Four hand nuts hold the hot cassettes of a pancake machine, and when the door shuts, this part on the door's inner panel surrounds the nose of one nut, so 4,000 are needed a year. The nose is 9 mm across with a 2 mm chamfer, and its tip stops 8 mm from the panel; a nut that works loose should be able to move forward until it meets the panel, when about 5 of its 12 mm of thread still hold. The panel has M4 threads 16 mm to either side of the nut's axis, the lowest nut lies 25 mm above the door's hinge axis, which runs 11 mm in front of the panel's inner face, so the part comes over its nose on a tight arc, and the cooking plates nearby run at 220 °C.

At 4,000 a year one small mould pays, and PPS with 40 % glass stands the heat near the plates.

The body is an oval, 52 x 24 mm and 10 mm high, so it reaches 2 mm past the tip of the nose. The nose sits in a slot 13 mm wide, which goes right through and has a round upper end. It leaves about 2 mm around the nose on three sides, and lets a loose nut run forward to the panel, where it stops with thread still engaged. Below, the slot runs out through the long side that faces the hinge, over the full 10 mm of height and with 2 mm walls along it. The lowest keeper needs this: over the last 2 mm of closing it moves about 1.7 mm sideways, and the lower edge of a closed hole would rise as the door opens and catch the nose of a nut that has come forward more than about 2 mm. With the nut at the panel, the two would overlap by about 4 mm and lock the door. The screws take a keeper either way up, so every keeper must be fitted with its slot down.

Walls and the outer face are 2 mm thick, and the back is hollow, which avoids sinks. Two bosses with 4.5 mm holes, 32 mm apart, carry the screws' force straight to the panel. Outer walls and the slot have 1° of draft, and the screws' holes and bosses are slightly conical. The slot draws straight out of the mould, which needs no slide for it.

CAD program (build123d, mm):

```python
"""Nut keeper. Takes the nose of a hand nut when the door is shut."""

from build123d import *

KEEPER_L, KEEPER_W, KEEPER_H, KEEPER_PITCH = 52, 24, 10, 16

with BuildPart() as part:
    with BuildSketch():
        SlotOverall(KEEPER_L, KEEPER_W)
    extrude(amount=KEEPER_H, taper=1)
    with BuildSketch():
        SlotOverall(KEEPER_L - 4, KEEPER_W - 4)
    extrude(amount=KEEPER_H - 2, taper=1, mode=Mode.SUBTRACT)
    # The nose's slot, 13 wide at the panel and open along y, which points down to the hinge. Its 2 mm walls end inside the long side.
    for width, reach, mode in ((17.35, KEEPER_W / 2 - 1, Mode.ADD), (13.35, KEEPER_W / 2 + 1, Mode.SUBTRACT)):
        with BuildSketch(Plane.XY.offset(KEEPER_H)):
            Circle(width / 2)
            with Locations((0, reach / 2)):
                Rectangle(width, reach)
        extrude(amount=-KEEPER_H, taper=1, mode=mode)
    for x, outer, bore in ((-KEEPER_PITCH, 4.2, 2.25), (KEEPER_PITCH, 4.2, 2.25)):
        with Locations((x, 0, KEEPER_H / 2)):
            Cone(outer, outer + 0.17, KEEPER_H)
            Cone(bore, bore + 0.17, KEEPER_H, mode=Mode.SUBTRACT)

result = part.part
```
